The face of a reception robot: the front half of its head, with two lit eyes. Datum: the nodding axis at mid-head; x across, y up, z forward. 200 a year.

- Back half meets it at z 0: 280 wide, y −56 to 60; rebate 2.2 deep, starting 1.2 below the outside
- Eye rings at (±65, −10): 34 across, pushed in from behind; a 37 flange seats at z 62, and the front ends at z 72
- Eye boards, front at z 53.6: 2.9 tapping screws 24 either side of each eye
- Head frame, front at z 47: 3.5 tapping screws at (±22, ±23)
- Ear caps: 40 mm necks on the x axis at y −4, half in each shell
- Neck: the underside stays open 68 wide and 34 forward, for 15° of nodding
- No screws visible; painted; may be poked with 50 N

Eight screw points, two eye seats and a locating rim all belong on the inside of one smooth face. That is a moulding's job, even at a few hundred a year: a vacuum-formed skin would need each boss glued in. ABS paints well and takes tapping screws.

The wall is 2.5 mm; crown and chin have 2° of draft, the flat ends at the ears 1.5°. The face is 72 deep at the middle and 70 at the eyes, so the rings stand proud by under 1 mm on their inner side and by up to about 5 mm below and outside. Each eye hole is 34.1 with a short collar behind, whose end at z 62 stops the ring's flange.

Four bosses of 7 mm reach back to the frame and four of 5.8 to the eye boards. Their pilot holes end below the outside. A lip 2 high on the rim enters the back half. Half-round cut-outs take the ear caps, and the chin is open for the neck.

The part in build123d (millimetres):

```python
"""Face shell."""

from functools import cache
from math import cos, radians, sin, tan
from build123d import *

TORSO_DRAFT = 1.5
SHELL_WALL, SHELL_DRAFT = 2.5, 2  # moulded ABS
LIP, LIP_H, LIP_PLAY = (1.3, 2.4), 2, 0.1  # lap joint of the moulded halves: from and to below the outside
HEAD_HALF, HEAD_EDGE_R = 140, 9
HEAD_ROWS = [(-30, -56, 58, 72, 67), (0, -56, 60, 72, 68), (30, -56, 58, 72, 67), (65, -55, 52, 70, 63), (100, -53, 42, 64, 55), (125, -49, 39, 55, 48), (150, -42, 36, 44, 41)]
HEAD_FULL = {"chin": 3, "brow": 4, "back": 2.4}
EYE_X = 65
EYE_Y = -10
EYE_D = 34
EAR_Y = -4
BOARD_T = 1.6
TILT_SERVO = (47, 34, 62)
TILT_AXIS = 17
HEAD_FRAME_T = 2
HEAD_FRAME_BACK = -40
FACE_SCREWS = (22, 23)
SCALP_SCREW_X = 60
HEAD_FRAME_Z = TILT_SERVO[2] - TILT_AXIS
NECK_OPENING = (68, 34)
EYE_BOARD_Z = 52
EYE_SCREW_X = 24
EYE_SEAT_Z = 62
EAR_NECK = 40
CLEAR = {3: 3.4, 4: 4.5, 5: 5.5, 6: 6.6, 8: 9}  # ISO 273, medium
UP = (Align.CENTER, Align.CENTER, Align.MIN)
CUT = Mode.SUBTRACT


def place(origin, z=(0, 0, 1), x=None):
    return Plane(origin=origin, x_dir=x, z_dir=z).location


def four(x, y, about=(0, 0)):
    return [(about[0] + i * x, about[1] + j * y) for i in (-1, 1) for j in (-1, 1)]


def rod(at, d, length, mode=Mode.ADD):
    with Locations(at):
        Cylinder(d / 2, length, align=UP, mode=mode)


def taper_pin(at, d, length, draft=0.5, mode=Mode.ADD):
    """A moulded boss or hole that widens from d as it runs along z."""
    with Locations(at):
        Cone(d / 2, d / 2 + length * tan(radians(draft)), length, align=UP, mode=mode)


def flow(rows, x):
    """The sizes at x, on smooth curves that pass through the rows and never overshoot them."""
    rates = [[(v - u) / (b[0] - a[0]) for u, v in zip(a[1:], b[1:])] for a, b in zip(rows, rows[1:])]
    slopes = [rates[0], *([2 * p * q / (p + q) if p * q > 0 else 0 for p, q in zip(a, b)] for a, b in zip(rates, rates[1:])), rates[-1]]
    k = min(max(sum(r[0] <= x for r in rows) - 1, 0), len(rows) - 2)
    h = rows[k + 1][0] - rows[k][0]
    t = (x - rows[k][0]) / h
    return [(1 + 2 * t) * (1 - t) ** 2 * a + t * (1 - t) ** 2 * h * p + t * t * (3 - 2 * t) * b + t * t * (t - 1) * h * q
            for a, b, p, q in zip(rows[k][1:], rows[k + 1][1:], slopes[k], slopes[k + 1])]


def oval(angle, full):
    """A point of the unit oval: 2 is a circle, 4 nearly square."""
    c, s = cos(radians(angle)), sin(radians(angle))
    r = (abs(c) ** full + abs(s) ** full) ** (-1 / full)
    return r * c, r * s


def arch(x, y0, y1, depth, angle, full=2, draft=0, crown=None):
    """A point of the section at x, which rises from y1 (angle 0) to its depth over the crown and falls to y0 (180)."""
    crown = (y0 + y1) / 2 if crown is None else crown
    c, s = oval(angle, full)
    half = y1 - crown if c > 0 else crown - y0
    return Vector(x, crown + (half - depth * s * tan(radians(draft))) * c, depth * s)


def inward(surface, s, angle):
    along, across = surface(s + 1e-3, angle) - surface(s - 1e-3, angle), surface(s, angle + 0.1) - surface(s, angle - 0.1)
    return along.cross(across).normalized()


def hull(surface, wall=0, span=(0, 1), rows=44, taper=0, close=()):
    """The solid above z = 0 under a surface(s, angle), or under the one that lies a wall further in; taper drafts its flat ends."""
    even, sections = [span[0] + (span[1] - span[0]) * i / rows for i in range(rows + 1)], []
    for s in sorted([*close, *(s for s in even if all(abs(s - c) > 0.4 / rows for c in close))]):
        points = [surface(s, a) + inward(surface, s, a) * wall for a in (k * 7.5 - 7.5 for k in range(27))]
        if s in (even[0], even[-1]):
            x = sum(p.X for p in points) / len(points)
            points = [Vector(x, p.Y, p.Z) for p in points]
        points = [Vector(p.X * (1 - taper * p.Z), p.Y, p.Z) for p in points]
        sections.append(Wire([Edge.make_spline(points, parameters=list(range(27))), Edge.make_line(points[-1], points[0])]))
    return Solid.make_loft(sections).split(Plane.XY)


def head_point(s, angle, front):
    """From ear to ear, with a rounded edge at each end."""
    u, start, edge = abs(2 * s - 1), 0.68, 0
    if u < start:
        x = (HEAD_HALF - HEAD_EDGE_R) * (1.7 * u / start - 0.7 * (u / start) ** 2.2)
    else:
        c, f = oval(82 * (u - start) / (1 - start), 2)
        x, edge = HEAD_HALF - HEAD_EDGE_R * (1 - f), HEAD_EDGE_R * (1 - c)
    chin, crown, face, back = flow(HEAD_ROWS, x)
    full = HEAD_FULL["back" if not front else "brow" if angle < 90 else "chin"]
    return arch(x if s > 0.5 else -x, chin + edge, crown - edge, (face if front else back) - edge, angle, full, SHELL_DRAFT, EAR_Y)


def face_surface(s, angle):
    return head_point(s, angle, True)


def scalp_surface(s, angle):
    return head_point(s, angle, False)


def rim_of(solid):
    """Its faces on the parting plane."""
    return Sketch(solid.faces().filter_by(Plane.XY).filter_by_position(Axis.Z, -0.01, 0.01))


def lap_lip(shell, body):
    """A front half's lip, wherever it has a rim; body gives the solid that lies so far below its outside."""
    with BuildPart() as p:
        extrude((rim_of(body(LIP[0])) - rim_of(body(LIP[1]))) & rim_of(shell), LIP_H, dir=(0, 0, -1))
    return p.part


def lap_rebate(body):
    """A back half's room for the lip."""
    extrude(rim_of(body(LIP[0] - LIP_PLAY)), LIP_H + 2 * LIP_PLAY, dir=(0, 0, 1))


HEAD_TAPER = tan(radians(TORSO_DRAFT)) / HEAD_HALF
EYES = [(s * EYE_X, EYE_Y) for s in (1, -1)]
EYE_SCREWS = [(x + s * EYE_SCREW_X, y) for x, y in EYES for s in (1, -1)]


@cache
def head_outside(front):
    with BuildPart() as p:
        add(hull(face_surface if front else scalp_surface, taper=HEAD_TAPER))
        if front:
            for x, y in EYES:
                taper_pin((x, y, EYE_SEAT_Z - 1), EYE_D + 0.1, 15, mode=CUT)
        else:
            for s in (1, -1):
                taper_pin((s * SCALP_SCREW_X, 0, SHELL_WALL - HEAD_FRAME_BACK), 8.5, 30, 1, CUT)
                rod((s * SCALP_SCREW_X, 0, -1 - HEAD_FRAME_BACK), CLEAR[4], 5, CUT)
    return p.part


@cache
def head_body(wall, front=True):
    return hull(face_surface if front else scalp_surface, wall, taper=HEAD_TAPER)


@cache
def head_inside(front):
    with BuildPart() as p:
        add(head_body(SHELL_WALL, front))
        if front:
            for x, y in EYES:
                taper_pin((x, y, EYE_SEAT_Z), EYE_D + 3.6, 15, 1, CUT)
            posts = [(xy, HEAD_FRAME_Z + HEAD_FRAME_T, 7, 2.8) for xy in four(*FACE_SCREWS)] + [(xy, EYE_BOARD_Z + BOARD_T, 5.8, 2.3) for xy in EYE_SCREWS]
            for (x, y), z, d, pilot in posts:
                taper_pin((x, y, z), d, 30, mode=CUT)
                with Locations((x, y, z - 1)):
                    Cone(pilot / 2 + 0.05, pilot / 2 - 0.12, flow(HEAD_ROWS, abs(x))[2] - SHELL_WALL - z, align=UP)
        else:
            lap_rebate(head_body)
            for s in (1, -1):
                taper_pin((s * SCALP_SCREW_X, 0, -HEAD_FRAME_BACK), 12.5, 30, 1, CUT)
        for s in (1, -1):
            rod(place((s * (HEAD_HALF - 8), EAR_Y, 0), (s, 0, 0)), EAR_NECK + 0.4, 12)
        with BuildSketch(Plane.XZ.offset(35)):
            with Locations((0, -1)):
                Trapezoid(NECK_OPENING[0] + 2, NECK_OPENING[1] + 1, 90 - SHELL_DRAFT, align=(Align.CENTER, Align.MIN))
        extrude(amount=25)
        split(bisect_by=Plane.XY)
    return p.part


@cache
def make_head(front):
    with BuildPart() as p:
        add(head_outside(front))
        add(head_inside(front), mode=CUT)
        if front:
            add(lap_lip(p.part, head_body))
    return p.part


result = make_head(True)
```
